On a rover's mast, each antenna arm is a 38 mm steel tube held between two of these parts, which stand out from a flat 4 mm steel foot plate, 166 mm high and 58 mm wide over its middle 112 mm, with screwed ears above and below. From the middle of the plate's outer face, both kinds of arm have their first M6 cross screw 32 mm out and 24 mm down; one leaves at 69° from the plate's upright with a second screw 26 mm further along, the other at 55° with it 38 mm along. Take 3 g jolts on 3.5 kg of antenna, radio and tube, 0.7 m from the first screw, as 72 N·m in any direction; the mast stands outdoors, and 100 parts are needed a year, the same for both arms.

One shape serves both arms if it has three holes: the shared one, and a second for each angle. Those two are 14 mm apart, so 7.6 mm of metal stays between the 6.6 mm holes.

The worst pull on a screw is 72 N·m over the shorter 26 mm pitch, 2.8 kN, or 1.4 kN in each cheek. In 4 mm S355 that is 1,400 / (6 × 4) = 58 MPa of bearing pressure. Steel also welds straight to the foot plate.

The root is 112 mm high, for a long weld on the outer side only, since the 38 mm between the cheeks is too tight for a torch. From there the outline narrows to 28 mm at the tip, 74 mm out, and keeps metal round every hole. It is a flat laser-cut blank, tumbled, and coated once the bracket is welded.

CAD program (FreeCAD, mm):

```python
"""Arm cheek. x runs outward from the foot plate's back, 4 mm behind its outer face; z runs up from the plate's middle."""

import FreeCAD as App
import Part
from FreeCAD import Vector

Y = Vector(0, 1, 0)
HULL = 4
CLEAR = {3: 3.4, 4: 4.5, 5: 5.5, 6: 6.6, 8: 9, 10: 11, 12: 12.5, 16: 16.5, 22: 22.5}
LEG_LEAN = 19
ARM_D = 38
ARM_BOLT = 12
ARM_PIVOT = (36, -24)
LEFT_ARM, RIGHT_ARM = (50, 50, 282, 165, 38), (36, 39, 180, 305, 50)  # degrees off upright, degrees of bend, lengths before and after it, second bolt


def arm_root(arm):
    """The foot of an arm's tube, from the middle of its bracket."""
    pivot = App.Placement(Vector(ARM_PIVOT[0], 0, ARM_PIVOT[1]), App.Rotation(Y, arm[0] + LEG_LEAN))
    return pivot * App.Placement(Vector(0, 0, -ARM_BOLT), App.Rotation())


waist = 56
outline = [(HULL, -waist), (14, -waist), (50, -44), (78, -22), (78, 6), (14, waist), (HULL, waist)]
points = [Vector(x, -HULL / 2, z) for x, z in outline]
cheek = Part.Face(Part.makePolygon(points + points[:1])).extrude(Y * HULL)

# Both arms share the bolt at the pivot
bolts = [Vector(ARM_PIVOT[0], 0, ARM_PIVOT[1])]
for arm in (LEFT_ARM, RIGHT_ARM):
    bolts.append(arm_root(arm).multVec(Vector(0, 0, arm[4])))
for bolt in bolts:
    cheek = cheek.cut(Part.makeCylinder(CLEAR[6] / 2, ARM_D, bolt - Y * (ARM_D / 2), Y))

result = cheek
Part.show(result)
```
